- Carries the knob's shaft and the latch hook at the front of a lid's inner frame.
- Datum, lid shut: deck at the block's centre; x right, y back, z up (mm).
- Shaft bush: 10 outside, axis x 0, z 51, y -54 to -48.5.
- Hook: pivot at x -7, z 33, mid-plane y -55.5; it and a key pass down between x -16 and 0. Its spring is anchored at x -31, z 22.
- Knob: must stop at 0 and 180 degrees. Its rib runs 8 off the axis, y -67.5 to -62; radii 10.5 to 18.6 are free.
- Tie plates: against y -51, |x| 36.5 to 67.5, z 16 to 31.
- Guide post: stands on z 14 at (-46, -60).
- Liner, under z 12: (-23, -60), (12, -60). Cover screws: (±67.5, -61).
- A carrier arm descends to z 33.5 at x -58 to -34.
- Worst load: shaft 125 N up, hook 144 N down, knob 2.5 N m.
- 1,500 yearly.

Shaft and hook pull against each other, so I put both in one upright sheet, where most of the force closes on the shortest way. It is 2 mm S355, laser-cut and bent, which needs no tool of its own at 1,500 a year.

The upright is 60 mm wide round the hook's pivot. Its shoulders end at z 31, 2.5 mm under the carrier's arm. The foot, at z 12 to 14, takes post, liner and cover. Its holes are drilled after bending: the edge of the post's hole is 3.3 mm from the bend, which would distort it. A 16 mm notch lets hook and key through.

The top is bent forward into a tab 16 mm wide, whose two sides stop the knob's rib half a turn apart. At 2.5 N m the rib presses with 2,500 / 15 = 167 N, 12.3 mm in front of the sheet. The neck then sees 3 x 167 x 12.3 / (16 x 2²) = 96 MPa of shear, about half its yield in shear.

The bush's seat is reamed in the welded frame, in line with the rear one.

The part in build123d (millimetres):

```python
"""Front bracket."""

from build123d import *

STEEL = 2
FOOT_Z = 12
BRACKET_Y = 51
FOOT_Y = 67.5
SHOULDER_Z = 31
UPRIGHT_X = 30
ROOT_Z = FOOT_Z + 2 * STEEL
FRONT_SCREWS = [(-23, -60), (12, -60)]
LUGS = [(x, y) for x in (-67.5, 67.5) for y in (-61, 61)]
POSTS = [(-46, -60), (46, 60)]
KNOB_Z = 51
STOP_W = 16
STOP_R = 14
SHAFT_D = 8
FRONT_SEAT = SHAFT_D + 2
UNDERSIZE = 0.5
PIVOT_X = -7
PIVOT_Z = 33
PIVOT_COLLAR = 1.3
END_PLAY = 0.2
HOOK_Y = -BRACKET_Y - STEEL - PIVOT_COLLAR - END_PLAY - STEEL / 2
ANCHOR_X = -31
ANCHOR_Z = 22
UP = (Align.CENTER, Align.CENTER, Align.MIN)


def facing(at, way, x_dir=None):
    return Plane(origin=at, x_dir=x_dir, z_dir=way).location


def bend(centre, first, second, length, t):
    """A quarter bend in sheet, inner radius t, between two directions from its centre."""
    with BuildPart() as part:
        with BuildSketch(Plane(centre, first, Vector(first).cross(Vector(second)))):
            Circle(2 * t)
            Circle(t, mode=Mode.SUBTRACT)
            Rectangle(2 * t, 2 * t, align=Align.MIN, mode=Mode.INTERSECT)
        extrude(amount=length / 2, both=True)
    return part.part


def mirrored(half):
    """An outline that is symmetric about x = 0, from its right half."""
    return [*half, *[(-x, y) for x, y in reversed(half)]]


FRONT_HOLES = [((x, y, FOOT_Z), (0, 0, 1), 3.4, 0) for x, y in POSTS + LUGS if y < 0] + [((x, y, FOOT_Z), (0, 0, 1), 4.2, 0) for x, y in FRONT_SCREWS] + [((ANCHOR_X, -BRACKET_Y, ANCHOR_Z), (0, -1, 0), 3, STEEL + 2)]


def drill(holes):
    for at, way, d, _ in holes:
        with Locations(facing(at, way)):
            Cylinder(d / 2, STEEL, align=UP, mode=Mode.SUBTRACT)


drilled = True

t, half, root, tab = STEEL, 72.5, ROOT_Z, KNOB_Z + STOP_R
with BuildPart() as bracket:
    with BuildSketch(Plane.XY.offset(FOOT_Z)):
        Polygon(*mirrored([(half, -FOOT_Y), (half, -BRACKET_Y - 2 * t)]), align=None)
        fillet(vertices().group_by(Axis.Y)[0], 2)
    extrude(amount=t)
    add(bend((0, -BRACKET_Y - 2 * t, root), (0, 0, -1), (0, 1, 0), 2 * half, t))
    with BuildSketch(Plane.XZ.offset(BRACKET_Y)):
        Polygon(*mirrored([(half, root), (half, SHOULDER_Z), (UPRIGHT_X, SHOULDER_Z), (UPRIGHT_X, 38), (STOP_W / 2, tab - 5), (STOP_W / 2, tab - t)]), align=None)
        fillet([v for v in vertices() if root + 1 < v.Y < tab - 4], 1.5)
        for x, z, d in ((0, KNOB_Z, FRONT_SEAT - (0 if drilled else UNDERSIZE)), (PIVOT_X, PIVOT_Z, 5.4)):
            with Locations((x, z)):
                Circle(d / 2, mode=Mode.SUBTRACT)
    extrude(amount=t)
    add(bend((0, -BRACKET_Y - 2 * t, tab - t), (0, 1, 0), (0, 0, 1), STOP_W, t))
    with Locations((0, -BRACKET_Y - 2 * t, tab)):  # the knob's stop
        Box(STOP_W, 11.5, t, align=(Align.CENTER, Align.MAX, Align.MIN))
    with Locations((PIVOT_X - 1, HOOK_Y + 2, FOOT_Z)):  # way for the hook and the key
        Box(16, 16, 8, align=UP, mode=Mode.SUBTRACT)
    drill(FRONT_HOLES if drilled else [])

result = bracket.part
```
